Behind a servo motor's resolver sits a removable cover. Fitters take it off to reset the resolver, with the terminal box still in place above it. Heights run outward from the joint face.

- Housing end: 142 mm square, corners cut by a 167 mm circle; bore 126 mm, 6.5 deep; four tapped M4 holes on a 149 mm circle, the first at 35° from horizontal.
- Tie bolt heads lie 1 mm below the joint face at 45° on 151 mm.
- The turning shaft end reaches 4 mm past the joint face, on the axis.
- The terminal box hangs over the cover, its underside 74 mm above the axis.
- Seal: a 123 × 2 O-ring, IP65; it tends to stick after hot running.
- No working load beyond handling; about 110 °C.
- Needed: 2,000 a year.

A stuck O-ring and a box overhead rule out levering the cover off. Two M4 threads therefore go through it, outside the O-ring, on the screws' own 149 mm circle. The cover's screws, moved into them, push it off square.

I cast it in A356 in a gravity die and turn only the spigot, groove and joint face. The spigot is 125.9 mm across and 6 mm long. Its 123 mm groove leaves 1.5 mm for the 2 mm cord, a squeeze of 25 %.

The plate is 10 mm thick at the rim, which gives the screw heads a 4.5 mm sink and the jacking threads their full length. Over the resolver it is dished to a 4.5 mm wall. That leaves 1.5 mm in front of the shaft end. The outline follows the housing and leans in by 1.5° for the die, and stays at least 3 mm below the box.

The part in FreeCAD (millimetres):

```python
"""Rear cover."""

import math

import FreeCAD as App
import Part
from FreeCAD import Vector

FRAME = 142  # across the flats
CORNER_D = 167  # circle that cuts the body's corners
COVER_X = 304
END_X = 314
COVER_T = END_X - COVER_X
LEAD_IN = 0.5
DIE_DRAFT = 1.5
REGISTER_D = 126
SPIGOT_PLAY = 0.1
SPIGOT_D = REGISTER_D - SPIGOT_PLAY
GROOVE_D = 123
GROOVE_W = 2.7
GROOVE_AT = 2
M4_HOLE, M4_SINK_D = 4.5, 8
COVER_PCD, COVER_TURN, COVER_SINK, COVER_SPIGOT_L = 149, 35, 4.5, 6  # four M4
COVER_WALL, COVER_ROOM_D, COVER_EDGE_R = 4.5, 116, 2
JACK_TURN = 55  # two M4 outside the O-ring, in which the cover's own screws push it off


def tan(degrees):
    return math.tan(math.radians(degrees))


def polar(radius, degrees):
    return radius * math.cos(math.radians(degrees)), radius * math.sin(math.radians(degrees))


def ring_of(diameter, count, start):
    return [polar(diameter / 2, start + k * 360 / count) for k in range(count)]


COVER_SCREWS = ring_of(COVER_PCD, 4, COVER_TURN)
JACKS = ring_of(COVER_PCD, 2, JACK_TURN)


def section(*points):
    """A half section of (diameter, z) corners, to be revolved about Z."""
    corners = [Vector(d / 2, 0, z) for d, z in points]
    return Part.Face(Part.makePolygon(corners + corners[:1]))


def body_outline(grown=0.0, z=0.0):
    radius = CORNER_D / 2 + grown
    half = math.degrees(math.acos((FRAME / 2 + grown) / radius))  # half the angle that a flat spans
    edges = []
    for turn in (0, 90, 180, 270):
        start, end, middle, following = [
            Vector(*polar(radius, turn + angle), z) for angle in (-half, half, 45, 90 - half)
        ]
        edges.append(Part.LineSegment(start, end).toShape())
        edges.append(Part.Arc(end, middle, following).toShape())
    return Part.Wire(edges)


def spigot(face, way, length):
    """Corners of a spigot with its O-ring groove and lead-in, from the joint's face outward."""
    steps = [(SPIGOT_D, 0), (SPIGOT_D, GROOVE_AT), (GROOVE_D, GROOVE_AT), (GROOVE_D, GROOVE_AT + GROOVE_W), (SPIGOT_D, GROOVE_AT + GROOVE_W),
             (SPIGOT_D, length - LEAD_IN), (SPIGOT_D - 2 * LEAD_IN, length)]
    return [(d, face + way * z) for d, z in steps]


def cover_skin(below=0.0):
    """The cover's outside, which may run on below its joint face."""
    skin = Part.makeLoft([body_outline(below * tan(DIE_DRAFT), -below), body_outline(-COVER_T * tan(DIE_DRAFT), COVER_T)], True, True)
    rim = [e for e in skin.Edges if e.CenterOfMass.z > COVER_T - 0.01]
    return skin.makeFillet(COVER_EDGE_R, rim)


def cover_dish():
    """The hollow over the resolver."""
    floor, past = COVER_T - COVER_WALL, COVER_SPIGOT_L + 2
    dish = Part.makeCone(COVER_ROOM_D / 2 + 2 * tan(3), COVER_ROOM_D / 2 - (floor + COVER_SPIGOT_L) * tan(3), floor + past, Vector(0, 0, -past))
    rim = [e for e in dish.Edges if e.CenterOfMass.z > floor - 0.01]
    return dish.makeFillet(3, rim)


profile = section((0, 0), *spigot(0, -1, COVER_SPIGOT_L), (0, -COVER_SPIGOT_L))
cover = cover_skin().fuse(profile.revolve(Vector(0, 0, 0), Vector(0, 0, 1), 360)).removeSplitter()
cover = cover.cut(cover_dish())
for x, y in COVER_SCREWS:
    cover = cover.cut(Part.makeCylinder(M4_HOLE / 2, COVER_T, Vector(x, y, 0)))
    cover = cover.cut(Part.makeCylinder(M4_SINK_D / 2, COVER_SINK, Vector(x, y, COVER_T - COVER_SINK)))
for x, y in JACKS:
    cover = cover.cut(Part.makeCylinder(4 / 2, COVER_T, Vector(x, y, 0)))  # M4

result = cover
Part.show(result)
```
